Design the outer sleeve of a plug-in timer, 200,000 a year. It joins the front frame to the plug base and carries 80 N of push or pull between them. Distances run from the panel's front face.

- Panel: cut-out 45 mm square. Bezel 48 mm square, meeting the frame 3.6 in front.
- Frame: 44.7 square skirt reaching back to 1.1 in front; a barb mid-side on all four sides, 5 wide, 0.6 proud, catching 2.2 in front.
- Base: 40.9 square; barbs left and right at ±6.7, 9.4 wide, 0.6 proud, catching 45.9 behind. Its shoulder sits 51.3 behind, and a 38.6 square step passes out at the rear.
- Adapter pawls: 15 wide, teeth 0.5 deep at 1.6 pitch, from 17.8 behind (top, right; five) and 11.4 behind (left, bottom; ten). A groove 3.2 wide, as deep as the teeth, runs down the middle of the bottom rack.
- Socket hooks, top and bottom: openings 6.6 x 4.8 at the outer face, from 45.7 behind, narrowing to 4.3 x 3.9 at the inner face.
- Cover clips: two a side at ±15, 6.5 wide, 0.5 deep, just in front of the panel.

Mains parts inside; 55 °C ambient.

The sleeve has to insulate, latch at both ends and carry fine teeth, so it is one injection moulding in flame-retardant PC-ABS. Four slides form the racks, windows and notches.

The body is 44.8 mm at the panel and narrows rearward by 0.5 degrees of draft. Walls are 1.4 mm, which leaves 0.9 mm under the 0.5 mm teeth. Each tooth is steep at the rear of its groove, so the adapter slides toward the panel and cannot slip back.

The frame's barbs catch under ledges 1.2 mm thick. Their recesses open at the back of the flange, so they need no slide. Engagement is 0.45 mm: 80 / (4 x 5 x 0.45) = 9 MPa.

At the rear, the base's barbs sit in windows 10 x 3.4 mm with 0.2 mm of play and take the push. A lip 1 mm thick round a 39 mm opening holds the base's shoulder and takes the pull. The hook windows flare outward to guide the hooks in.

The model, in CadQuery:

```python
"""Case."""

import cadquery as cq

DRAFT = 0.5
PLAY = 0.2  # across a moulded running fit
LATCH_PLAY = 0.2  # behind a barb
BEZEL, BEZEL_R = 48, 0.7
SEAM_Z = 3.6
BODY, BODY_L, WALL = 44.8, 52.3, 1.4  # the sleeve narrows rearward by its draft
POCKET, POCKET_Z = 45, 1  # room for the frame
MOUTH, LIP_T = 39, 1  # rear lip round the base
NOTCH_X, NOTCH_W, NOTCH_L, NOTCH_DEPTH = 15, 7.2, 2, 0.6
RACK_W, RACK_PITCH, RACK_DEPTH, RACK_LAND, RACK_GROOVE = 15.2, 1.6, 0.5, 0.2, 3.2
TOP, LEFT, BOTTOM, RIGHT = 0, 90, 180, 270
SHORT_RACK, LONG_RACK = (-17.8, 5), (-11.4, 10)  # z of the first tooth, teeth; all four are in step
RACKS = {TOP: SHORT_RACK, RIGHT: SHORT_RACK, LEFT: LONG_RACK, BOTTOM: LONG_RACK}
WINDOW_Z = -45.7  # front edge of the rear windows
LATCH_X = 6.7
LATCH_W = 10
LATCH_L = 3.4
HOOK_MOUTH, HOOK_THROAT = (6.6, 4.8), (4.2, 3.8)
CATCH_W, BARB_Z, BARB = 5, 2.2, 0.6  # snap between frame and flange


def level(z):
    return cq.Workplane("XY", origin=(0, 0, z))


def rounded(size, radius):
    return cq.Sketch().rect(size, size).vertices().fillet(radius)


def wall(side):
    """An outer face of the case: x across, y back from the flange, z outward."""
    turn = cq.Location((0, 0, 0), (0, 0, 1), side)
    return cq.Plane(turn * cq.Location((0, BODY / 2, 0), (1, 0, 0), -90 - DRAFT))


def case_room():
    pocket = level(POCKET_Z).placeSketch(rounded(POCKET, 0.4)).extrude(SEAM_Z - POCKET_Z)
    sleeve = (
        level(POCKET_Z)
        .placeSketch(rounded(BODY - 2 * WALL, 0.8))
        .extrude(LIP_T - BODY_L - POCKET_Z, taper=DRAFT)
    )
    mouth = level(-BODY_L).placeSketch(rounded(MOUTH, 2)).extrude(2 * LIP_T)
    return pocket.union(sleeve).union(mouth)


case = level(SEAM_Z).placeSketch(rounded(BEZEL, BEZEL_R)).extrude(-SEAM_Z, taper=DRAFT)
case = case.union(level(0).placeSketch(rounded(BODY, 1)).extrude(-BODY_L, taper=DRAFT))
case = case.cut(case_room())

for side, (start, teeth) in RACKS.items():
    face = wall(side)
    # Saw teeth for the pawls of a panel adapter
    saw = (
        cq.Sketch()
        .push([(k * RACK_PITCH - start, 0) for k in range(teeth)])
        .polygon([
            (RACK_LAND, 0),
            (RACK_PITCH - 0.05, -RACK_DEPTH),
            (RACK_PITCH, 0),
            (RACK_PITCH / 2, 1),
            (RACK_LAND, 0),
        ])
    )
    case = case.cut(
        cq.Workplane(cq.Plane(face.origin, face.yDir, face.xDir))
        .placeSketch(saw)
        .extrude(RACK_W / 2, both=True)
    )
    if side == BOTTOM:
        groove_l = teeth * RACK_PITCH - RACK_LAND
        case = case.cut(
            cq.Workplane(face)
            .center(0, RACK_LAND - start + groove_l / 2)
            .rect(RACK_GROOVE, groove_l)
            .extrude(-RACK_DEPTH)
        )
    square = cq.Plane(
        cq.Location((0, 0, 0), (0, 0, 1), side) * cq.Location((0, 0, 0), (1, 0, 0), -90)
    )
    if side in (LEFT, RIGHT):  # windows for the barbs of the base
        window_y = LATCH_L / 2 - WINDOW_Z
        window = (
            cq.Workplane(square)
            .workplane(offset=BODY / 2)
            .pushPoints([(-LATCH_X, window_y), (LATCH_X, window_y)])
            .rect(LATCH_W, LATCH_L)
            .extrude(-2 * WALL)
        )
    else:  # flared window for the hook of a socket
        depth = WALL + 0.1
        window = (
            cq.Workplane(face)
            .moveTo(0, HOOK_MOUTH[1] / 2 - WINDOW_Z)
            .rect(*HOOK_MOUTH)
            .workplane(offset=-depth)
            .moveTo(0, depth / 10 + HOOK_THROAT[1] / 2 - WINDOW_Z)
            .rect(*HOOK_THROAT)
            .loft()
        )
    case = case.cut(window)
    # Notches for a clip-on cover
    case = case.cut(
        cq.Workplane(square)
        .workplane(offset=BEZEL / 2 - NOTCH_DEPTH)
        .pushPoints([(-NOTCH_X, 0), (NOTCH_X, 0)])
        .rect(NOTCH_W, 2 * NOTCH_L)
        .extrude(1)
    )

# Ledges for the barbs of the frame, cored from behind
case = case.cut(
    level(0)
    .polarArray(BODY / 2 + (BARB + 0.1) / 2, 0, 360, 4)
    .rect(BARB + 0.1, CATCH_W + 2 * PLAY)
    .extrude(BARB_Z + LATCH_PLAY)
)

result = case
```
